Sixteen cables and air tubes, 73 mm across as a bundle, rise through the turning axis of a robot, and this part keeps them apart from the gear oil around it. It stands still in the base, entering from below a face 143 mm above the floor with a 110 mm bore 35 mm long, an O-ring and four M6 threads on a 126 mm circle; at the top a lip seal in the turning frame runs on 110 mm, between 452 and 464 mm, at up to 130°/s. From 357 to 411 mm a hollow gear shaft bored 113 mm spins round it at 787 rpm, so the two must never touch, and 600 are needed yearly.

A long straight tube with a flange answers this. It is 109.9 mm outside, which suits both the base's bore and the lip seal and stays 1.5 mm clear of the spinning shaft.

The bore is 90 mm, so the 73 mm bundle has room to twist as the robot turns. That leaves a wall of 10 mm, stiff enough to keep the small gap over a length of 333 mm. Both mouths are rounded to a radius of 4 mm, since the cables rub there at every swing. A chamfer of 4 mm would leave two corners of 135° in each mouth, which the hard surface would turn into edges that chafe the cables.

An 8 mm flange of 140 mm takes the four screws from below, where a fitter can reach them. The top ends 4 mm above the seal.

Nothing loads it but the cables, so I turn it from aluminium tube, which is quick to cut. Bare aluminium would wear under the seal's lip, so the surface is hard-anodised.

The part in build123d (millimetres):

```python
"""Cable sleeve."""

import math
from collections import namedtuple
from build123d import *

STOCK = 3
LEAD_IN = 1
CHAMFER_MILL, CHAMFER_TIP = 10, 1.5  # its diameter, and how deep its point runs beside an edge
PITCH = {3: 0.5, 4: 0.7, 5: 0.8, 6: 1, 8: 1.25, 10: 1.5, 12: 1.75, 16: 2, 20: 2.5}
CLEAR = {3: 3.4, 4: 4.5, 5: 5.5, 6: 6.6, 8: 9, 10: 11, 12: 13.5, 16: 17.5, 20: 22}
BASE_SEAT = 143
SLEEVE_D = 110
COLLAR_TOP = 464
FAR = (0, 1, 0)
UP = (0, 0, 1)
DOWN = (0, 0, -1)
AHEAD = (1, 0, 0)
ORIGIN = (0, 0, 0)
Facing = namedtuple("Facing", "name spots way d inner over", defaults=(0, STOCK))
Track = namedtuple("Track", "name spots way d over", defaults=(STOCK,))
Flank = namedtuple("Flank", "name spots way over d", defaults=(20,))  # a wall that the side of the cutter makes
Seat = namedtuple("Seat", "name spots way d depth cored", defaults=(0,))
LineBore = namedtuple("LineBore", "name spots way d depth")  # right through, in one pass of a piloted boring bar
Rim = namedtuple("Rim", "name spots way d out", defaults=(1,))  # the chamfer round a faced boss, or with out = -1 round a mouth
Lobes = namedtuple("Lobes", "name spots way ds")  # one chamfer round faced bosses that run into each other
Groove = namedtuple("Groove", "name spots way d depth")
Channel = namedtuple("Channel", "name spots way d width depth")
Holes = namedtuple("Holes", "name spots way d depth kind pitch mouth", defaults=("plain", None, 0))  # mouth: the chamfer of a hole that stays open


def polar(r, angle):
    return r * math.cos(math.radians(angle)), r * math.sin(math.radians(angle))


def facing(at, way):
    return Plane(at, x_dir=FAR if abs(way[0]) > 0.9 else AHEAD, z_dir=way)


def circle_of(count, d, at=ORIGIN, way=UP, start=0):
    return [tuple(facing(at, way).from_local_coords(polar(d / 2, start + 360 * k / count))) for k in range(count)]


def belt(*circles):
    """The outline that runs anticlockwise round circles (x, y, r); a negative radius is a hollow."""
    runs = []
    for (x0, y0, r0), (x1, y1, r1) in zip(circles, circles[1:] + circles[:1]):
        heading = math.atan2(y1 - y0, x1 - x0) + math.asin((r0 - r1) / math.hypot(x1 - x0, y1 - y0))
        out = Vector(math.sin(heading), -math.cos(heading))
        runs.append((Vector(x0, y0) + out * r0, Vector(x1, y1) + out * r1))
    with BuildSketch() as outline:
        with BuildLine():
            for (start, end), (following, _) in zip(runs, runs[1:] + runs[:1]):
                Line(start, end)
                TangentArc(end, following, tangent=end - start)
        make_face()
    return outline.sketch


def rounded(*corners):
    """A polygon of corners (x, y), or (x, y, radius) where they are round."""
    if sum(a[0] * b[1] - a[1] * b[0] for a, b in zip(corners, corners[1:] + corners[:1])) < 0:
        corners = corners[::-1]
    with BuildSketch() as outline:
        Polygon(*[c[:2] for c in corners], align=None)
        for x, y, radius in (c for c in corners if len(c) == 3):
            fillet(outline.vertices().sort_by_distance((x, y, 0))[0], radius)
    return outline.sketch


def oval(start, end, width):
    return belt((*start, width / 2), (*end, width / 2))


def prism(outline, plane, height, edge=0, draft=0):
    """An outline drawn up from a plane, with draft and a rounded far edge."""
    with BuildPart() as solid:
        with BuildSketch(plane):
            add(outline)
        extrude(amount=abs(height), taper=draft)
        if edge:
            fillet(solid.faces().sort_by(Axis(plane.origin, plane.z_dir))[-1].edges(), edge)
        if height < 0:
            mirror(about=plane, mode=Mode.REPLACE)
    return solid.part


def spun(*corners, at=ORIGIN, way=UP):
    """A section of corners (r, height) revolved about way."""
    plane = facing(at, way)
    with BuildPart() as solid:
        with BuildSketch(Plane(at, x_dir=plane.x_dir, z_dir=-plane.y_dir)):
            add(rounded(*corners))
        revolve(axis=Axis(at, way))
    return solid.part


def drilled_depth(holes):
    """How deep the drill's full diameter goes: under a thread, three pitches further."""
    return holes.depth + 3 * (holes.pitch or PITCH[holes.d]) if holes.kind == "tap" else holes.depth


def cut_section(cut):
    r = cut.d / 2
    if isinstance(cut, Facing):
        return (cut.inner / 2, 0), (r, 0), (r, cut.over + 1), (cut.inner / 2, cut.over + 1)
    if isinstance(cut, Channel):
        inner, outer = r - cut.width / 2, r + cut.width / 2
        return (inner, 0), (outer, 0), (outer, -cut.depth), (inner, -cut.depth)
    if isinstance(cut, Rim):
        tip, half = r + cut.out * (CHAMFER_TIP - LEAD_IN), CHAMFER_MILL / 2
        return (tip, -CHAMFER_TIP), (tip + half, half - CHAMFER_TIP), (tip - half, half - CHAMFER_TIP)
    if isinstance(cut, Seat):
        return (0, 0), (r + LEAD_IN, 0), (r, -LEAD_IN), (r, -cut.depth), (0, -cut.depth)
    if isinstance(cut, LineBore):
        return (0, 0), (r + LEAD_IN, 0), (r, -LEAD_IN), (r, LEAD_IN - cut.depth), (r + LEAD_IN, -cut.depth), (0, -cut.depth)
    mouth = [(0, 2), (r + cut.mouth + 2, 2), (r, -cut.mouth)] if isinstance(cut, Holes) and cut.mouth else []
    if isinstance(cut, Holes) and cut.kind == "tap":
        core, deep = r - (cut.pitch or PITCH[cut.d]) / 2, drilled_depth(cut)
        return *(mouth or [(0, 2), (r, 2)]), (r, -cut.depth), (core, -cut.depth), (core, -deep), (0, -deep - 0.36 * core)
    if isinstance(cut, Holes) and cut.kind == "sunk":  # for an ISO 10642 head
        head = 1.12 * next(size for size, d in CLEAR.items() if d == cut.d)
        return (0, 0), (head, 0), (r, r - head), (r, -cut.depth), (0, -cut.depth)
    if isinstance(cut, Holes) and cut.kind == "ream":
        return (0, 0), (r + LEAD_IN / 2, 0), (r, -LEAD_IN / 2), (r, -cut.depth), (0, -cut.depth)
    return *(mouth or [(0, 0), (r, 0)]), (r, -cut.depth), (0, -cut.depth)


def cutters(cut):
    """The metal that a machined feature takes away."""
    if isinstance(cut, (Track, Flank)):
        plane = facing(cut.spots[0], cut.way)
        path = [tuple(plane.to_local_coords(Vector(p)))[:2] for p in cut.spots]
        return [prism(oval(a, b, cut.d), plane, cut.over + 1) for a, b in zip(path, path[1:])]
    if isinstance(cut, Lobes):
        sections = [cut_section(Rim(cut.name, cut.spots, cut.way, d)) for d in cut.ds]
        with BuildPart() as vee:
            for flank, mode in ((1, Mode.ADD), (2, Mode.SUBTRACT)):
                add([spun((0, -CHAMFER_TIP), s[0], s[flank], (0, s[flank][1]), at=spot, way=cut.way) for s, spot in zip(sections, cut.spots)], mode=mode)
        return [vee.part]
    tool = spun(*cut_section(cut))
    return [tool.moved(facing(spot, cut.way).location) for spot in cut.spots]


def machined(blank, cuts):
    with BuildPart() as piece:
        add(blank)
        for kinds in ((Facing, Track, Flank, Seat, LineBore, Groove, Channel), (Rim, Lobes), Holes):
            if tools := [tool for cut in cuts if isinstance(cut, kinds) for tool in cutters(cut)]:
                add(tools, mode=Mode.SUBTRACT)
    return piece.part


Turned = namedtuple("Turned", "outside inside thread holes fillets groove", defaults=((), None, (), {}, None))


def steps(z, *runs, edge=LEAD_IN, way=-1):
    """A shaft's outline from z through runs (diameter, end), with its outer corners chamfered."""
    points = []
    for k, (d, end) in enumerate(runs):
        first, last = (max(min(edge, (runs[j][0] - d) / 2 * way), 0) if 0 <= j < len(runs) else edge for j in (k - 1, k + 1))
        points += [(d / 2 + way * first, z), (d / 2, z + first), (d / 2, end - last), (d / 2 + way * last, end)]
        z = end
    return list(dict.fromkeys((round(r, 3), round(h, 3)) for r, h in points))


def bores(z, *runs, edge=LEAD_IN):
    return steps(z, *runs, edge=edge, way=1)


CABLE_SLEEVE = Turned(steps(BASE_SEAT - 8, (140, BASE_SEAT), (SLEEVE_D - 0.1, COLLAR_TOP + 4), edge=1.5), [(*p, 4) for p in bores(BASE_SEAT - 8, (90, COLLAR_TOP + 4), edge=0)],  # round mouths, where the cables rub
                      holes=[Holes("screws", circle_of(4, 126, (0, 0, BASE_SEAT - 8), DOWN), DOWN, CLEAR[6], 8)])
shape = CABLE_SLEEVE

inside = shape.inside or [(0, shape.outside[0][1])]
closed_end = [] if inside[-1][0] else [(0, shape.outside[-1][1])]
outside = [(*p, shape.fillets[p]) if p in shape.fillets else p for p in shape.outside]
with BuildPart() as blank:
    add(spun(*outside, *closed_end, *inside[::-1]))
    if shape.groove:
        d, low, high = shape.groove
        add(spun((d / 2, low), (d, low), (d, high), (d / 2, high)), mode=Mode.SUBTRACT)

result = machined(blank.part, shape.holes)
```
